Two of these hinged blades make one propeller of a 199 g quadcopter. Seen from above it turns anticlockwise, at 18,000 rpm in hover and 26,000 at most. A pair must lift 0.49 N in hover with about 3 mN m.

The blade swings on a fixed steel bush, 2 mm in diameter, 4.6 mm from the rotor's axis. Take the motor's top face as z 0: the hub bar above the blade starts at z 3.2. A silicone O-ring, 2 mm bore and 0.8 mm cord, sits on the bush just above z 0 and should hold a folded blade by light friction.

The nearest fixed wall is 40 mm from the rotor's axis. A deck passes over the tips at z 7.1, and the arm's top is at z -3.4.

Blades get knocked in use and are replaced often. 400,000 a year.

Centrifugal pull rules this part: about 0.4 g at 18 mm and 26,000 rpm gives 53 N. Nylon with 30 % glass carries that, takes knocks, and moulds the twisted shape in one shot.

The root is a 5.4 mm boss, 2.95 mm high, which leaves 0.25 mm of end play under the hub bar. Its 2.2 mm bore turns freely on the bush. A 3.4 mm seat in its underside squeezes the O-ring's cord from 0.8 to 0.7 mm, and that is the holding friction.

The tip ends 36.8 mm from the rotor's axis, and its square corners run at 37.1 mm, 2.9 mm from the wall. The chord grows to 11 mm at 17 mm from the screw and falls to 8.6 mm at the tip. Pitch drops from 25° to 12.5° outward, because the blade moves faster there. Thickness goes from 1.7 mm in the neck to 0.8 mm outside, to keep the pull down. The leading edge is round, and the tail is bevelled to 0.25 mm, which still leaves a land for the mould's parting.

The part in CadQuery (millimetres):

```python
"""Blade ccw. The solid's origin is on the axis of the bush and its screw, at the top of the root: 3.075 mm above the motor's top face, with the end play shared evenly.
The constants in _Z and the heights in BLADE count from the ground, 13.7 mm below that face."""

import math
import cadquery as cq

BELL_TOP_Z = 13.7
ROTOR_R = 36.8
HUB_PIN_R = 4.6
HUB_BAR_Z = 16.9
BLADE_PLAY = 0.25
ROOT_D = 5.4
ROOT_BORE = 2.2
O_RING_SEAT_D = 3.4
O_RING_SEAT_H = 1
ROOT_TOP_Z, ROOT_H = HUB_BAR_Z - BLADE_PLAY / 2, HUB_BAR_Z - BELL_TOP_Z - BLADE_PLAY
BLADE = [(1.4, 4.2, 10, 15.5, 1.95), (5, 4.4, 22, 15.45, 1.7), (9, 9, 25, 16.1, 1.05), (13, 10.8, 22, 16.4, 0.9), (17, 11, 19.5, 16.4, 0.85),
         (21, 10.6, 17, 16.25, 0.8), (25, 9.9, 15, 16.05, 0.8), (29, 9.2, 13.5, 15.85, 0.8), (ROTOR_R - HUB_PIN_R, 8.6, 12.5, 15.7, 0.8)]
BLADE_EDGE, BLADE_NOSE, BLADE_CAMBER = 0.25, 0.8, 0.02  # a round nose and a sharp tail, each with a land for the parting
BLADE_SHOULDER, BLADE_BEVEL = 0.75, 0.8  # the section stays as thick as will fill up to the tail's short bevel


def blade_line(row, side, share):
    """A point (y, z) of a blade section's upper (1), middle (0) or lower (-1) line; share runs from 0 at the nose through 1 at the shoulder to 2 at the tail."""
    x, chord, pitch, z, thick = row
    slant, body = math.cos(math.radians(pitch)), min(share, 1)
    aft = body * (chord / slant - BLADE_BEVEL) + (share - body) * BLADE_BEVEL
    swell = 2.969 * math.sqrt(body) - 1.26 * body - 3.516 * body ** 2 + 2.843 * body ** 3 - 1.036 * body ** 4  # NACA four-digit
    taper = math.sqrt(1 - max(1 - aft / BLADE_NOSE, 0) ** 2) * (1 + body - share)
    depth, y = BLADE_EDGE + (BLADE_SHOULDER - BLADE_EDGE + (thick - BLADE_SHOULDER) * swell) * taper, chord / 2 - aft * slant
    return y, z - ROOT_TOP_Z + y * math.tan(math.radians(pitch)) + BLADE_CAMBER * (chord - 4 * y ** 2 / chord) + side * depth / 2 / slant


def blade_curve(row, side):
    """From the nose to the shoulder."""
    return [blade_line(row, side, k * (k + 1) / 110) for k in range(11)]  # close together round the nose


def blade_section(row):
    upper, lower = blade_curve(row, 1), blade_curve(row, -1)
    return (
        cq.Workplane("YZ", origin=(row[0], 0, 0))
        .moveTo(*lower[0])
        .lineTo(*upper[0])
        .spline(upper[1:], parameters=list(range(11)), includeCurrent=True)
        .lineTo(*blade_line(row, 1, 2))
        .lineTo(*blade_line(row, -1, 2))
        .lineTo(*lower[-1])
        .spline(lower[-2::-1], parameters=list(range(11)), includeCurrent=True)
        .wire()
        .val()
    )


def make_blade_ccw():
    blade = cq.Workplane(obj=cq.Solid.makeLoft([blade_section(row) for row in BLADE]))
    root = cq.Workplane("XY").circle(ROOT_D / 2).extrude(-ROOT_H)
    # the bore and the O-ring's seat
    bore = (
        cq.Workplane("XZ")
        .polyline([
            (0, -ROOT_H),
            (O_RING_SEAT_D / 2 + 0.15, -ROOT_H),
            (O_RING_SEAT_D / 2, -ROOT_H + 0.15),
            (O_RING_SEAT_D / 2, -ROOT_H + O_RING_SEAT_H),
            (ROOT_BORE / 2, -ROOT_H + O_RING_SEAT_H),
            (ROOT_BORE / 2, 1),
            (0, 1),
        ])
        .close()
        .revolve(360, (0, 0), (0, 1))
    )
    return blade.union(root).cut(bore)


result = make_blade_ccw()
```
